Wires leave a servo motor through two drilled holes in its cast aluminium casing, each under a cable socket that the fitter can swivel by 210°. The wires twist and shift in the hole as he does so. Design the part that keeps them off the metal edges.

- Hole: 9.5 mm, through a wall 8.0 to 8.6 mm thick. Its inner edge is sharp.
- Outer end of the hole: a recess 11.5 mm across and 1.2 mm deep. The flat underside of the socket closes it, and an O-ring seals outside it, so nothing may stand proud.
- The socket has a passage on the same axis, 7.3 mm wide at its underside and 6.7 mm at its narrowest. The part must not narrow the way further.
- Eight insulated leads pass through each hole.
- The casing can exceed 100 °C.
- It is fitted by hand from outside, before the socket.
- 40,000 a year, two per motor.

Both edges of the hole have to be covered, so this is a sleeve with a head. At 9 mm long it ends at least 0.4 mm beyond the thickest part of the wall, and the wires can't reach the inner edge.

I press it from silicone, which stays soft above 100 °C and doesn't cut into the insulation of wires that twist against it.

The head is 11.4 mm across and 1.2 mm thick. It fills the recess flush, and the socket above traps it, so it needs no glue and leaves the O-ring's face free. The sleeve narrows from 9.5 mm under the head to 9.3 mm at its tip, which helps it into the hole and out of the mould.

The bore is 7 mm at the head and 6.8 mm at the tip. That is wider than the 6.7 mm in the socket, and still leaves a wall of 1.25 mm round the wires.

The model, in CadQuery:

```python
"""Lead bush."""

import cadquery as cq

PASSAGE = 7
BUSH_D = 9.5
BUSH_L = 9
BUSH_HEAD = 11.5
BUSH_HEAD_T = 1.2

bush = (
    cq.Workplane("XZ")
    .polyline(
        [
            (PASSAGE / 2, 0),
            ((BUSH_HEAD - 0.1) / 2, 0),
            ((BUSH_HEAD - 0.1) / 2, -BUSH_HEAD_T),
            (BUSH_D / 2, -BUSH_HEAD_T),
            ((BUSH_D - 0.2) / 2, -BUSH_L),
            ((PASSAGE - 0.2) / 2, -BUSH_L),
        ]
    )
    .close()
    .revolve(360, (0, 0, 0), (0, 1, 0))
)

result = bush
```
